This panel closes the back of a bench robot's base and takes the connections there. Positions are seen from behind: x to the right from the middle, z up from the bench.

- Covers the base from x = -260 to 260 and z = 15 to 105.
- Fixes to the ends of two flanks, M4 threads at x = ±249, z = 35 and 85.
- 60 mm fan inside at (-80, 55), four M4 screws on a 50 mm square; fingers must stay out.
- Fused mains inlet at (180, 60), body 27.4 x 31.4 mm, two M3 screws 40 mm apart, fitted from outside.
- An M12 air union at (110, 32), and M12 glands at (135, 72) for air tubes and at (222, 78) for a cable.
- An M4 protective-earth stud at (150, 30).
- Withstands plugs being pushed in and pulled out.
- 300 a year.

Nearly everything here is a hole in a flat face, so it is one laser-cut blank of 1.5 mm steel, 520 x 90 mm, with no folds. It is held only at its ends, so it flexes when a plug is pulled, but it springs back: 40 N at the inlet gives (40 x 69 x 429 / 498) / (58 x 1.5² / 6) = 109 MPa. Steel also takes pressed-in studs and nuts.

The fan needs no separate guard. Seven slots, 4 mm wide with 3 mm ribs between them, follow the fan's circle, from 54 mm long in the middle to 34 mm at the sides. They open about 1,260 mm² and keep fingers out.

The inlet gets a 28 x 32 mm window, 0.3 mm clear all round. Its two M3 screws need thread that 1.5 mm sheet can't give, so the holes are 4.2 mm for self-clinching nuts. The union and glands pass through 12.3 mm holes and take locknuts inside. The earth stud presses into a 4 mm hole, and its contact face stays free of paint.

Hands meet the outer edges, so they are broken before powder coating.

The model, in build123d:

```python
"""Rear panel, drawn flat: x as in the brief, y for the brief's z, the outer face at z = 0."""

import math
from build123d import *

RIGHT = (1, 0, 0)
BACK = (0, 1, 0)
UP = (0, 0, 1)
DOWN = (0, 0, -1)
CUT = Mode.SUBTRACT
CLEARANCE = {3: 3.4, 4: 4.5, 5: 5.5, 6: 6.6, 8: 9}
CLINCH_HOLE = 4.2
SHEET = 1.5


def grid(xs, ys, zs):
    return [(x, y, z) for x in xs for y in ys for z in zs]


def both(half, middle=0):
    return (middle - half, middle + half)


BASE_W = 520
DECK_Z = 105
FLOOR_Z = 15
SIDE_T = 22
HALF_W = BASE_W / 2
SIDE_X = HALF_W - SIDE_T / 2
REAR_SCREW_Z = (35, 85)
REAR_SCREWS = grid(both(SIDE_X), REAR_SCREW_Z, [0])
REAR_EARTH_AT = (150, 30)
EARTH_STUD_D = 4
INLET_AT, INLET_SCREWS = (180, 60), grid(both(20), [0], [0])
FAN_AT, FAN_SCREWS = (-80, 55), grid(both(25), both(25), [0])  # 60 mm fan
AIR_IN_AT, AIR_OUT_AT, GLAND_AT = (110, 32), (135, 72), (222, 78)


def shifted(points, x=0, y=0, z=0):
    return [(p[0] + x, p[1] + y, p[2] + z) for p in points]


BENCH = Location()


def profile(axis, corners, span, mode=Mode.ADD):
    """An outline, drawn across the axis and extruded along it; a corner's third number is its radius."""
    plane, way = {"x": (Plane.YZ, RIGHT), "y": (Plane.XZ, BACK), "z": (Plane.XY, UP)}[axis]
    with BuildSketch(Plane(Vector(way) * min(span), plane.x_dir, plane.z_dir)) as sketch:
        Polygon(*[c[:2] for c in corners], align=None)
        for u, v, radius in sorted((c for c in corners if c[2:] and c[2]), key=lambda c: c[2]):
            fillet(sketch.vertices().sort_by_distance((u, v, 0))[0], radius)
    extrude(sketch.sketch, abs(span[1] - span[0]), dir=way, mode=mode)


def pad(xs, ys, zs, radius=0, axis="z", mode=Mode.ADD):
    """An extruded rectangle between the given limits, its corners rounded about the axis."""
    us, vs, span = {"x": (ys, zs, xs), "y": (xs, zs, ys), "z": (xs, ys, zs)}[axis]
    profile(axis, [(us[0], vs[0], radius), (us[1], vs[0], radius), (us[1], vs[1], radius), (us[0], vs[1], radius)], span, mode)


def bosses(d, points, way, length, mode=Mode.ADD):
    with Locations([Plane(p, z_dir=way).location for p in points]):
        Cylinder(d / 2, length, align=(Align.CENTER, Align.CENTER, Align.MIN), mode=mode)


def holes(d, points, way, depth):
    bosses(d, points, way, depth, CUT)


def window(frame, at, w, h, radius=0.5, depth=SHEET):
    """A cut-out that goes down from a frame's face."""
    with BuildSketch(Plane(frame)) as sketch:
        with Locations(at):
            RectangleRounded(w, h, radius)
    extrude(sketch.sketch, -depth, mode=CUT)


with BuildPart() as part:
    pad(both(HALF_W), (FLOOR_Z, DECK_Z), (-SHEET, 0), 1)
    holes(CLEARANCE[4], REAR_SCREWS + shifted(FAN_SCREWS, *FAN_AT), DOWN, SHEET)
    holes(EARTH_STUD_D, [(*REAR_EARTH_AT, 0)], DOWN, SHEET)
    holes(12.3, [(*at, 0) for at in (AIR_IN_AT, AIR_OUT_AT, GLAND_AT)], DOWN, SHEET)
    holes(CLINCH_HOLE, shifted(INLET_SCREWS, *INLET_AT), DOWN, SHEET)
    window(BENCH, INLET_AT, 28, 32, 2)  # IEC 60320 C14 with fuse
    for k in range(-3, 4):  # fan grille
        window(BENCH, (FAN_AT[0] + 7 * k, FAN_AT[1]), 4, 2 * round(math.sqrt(27**2 - (7 * k) ** 2)), 1.5)

result = part.part
```
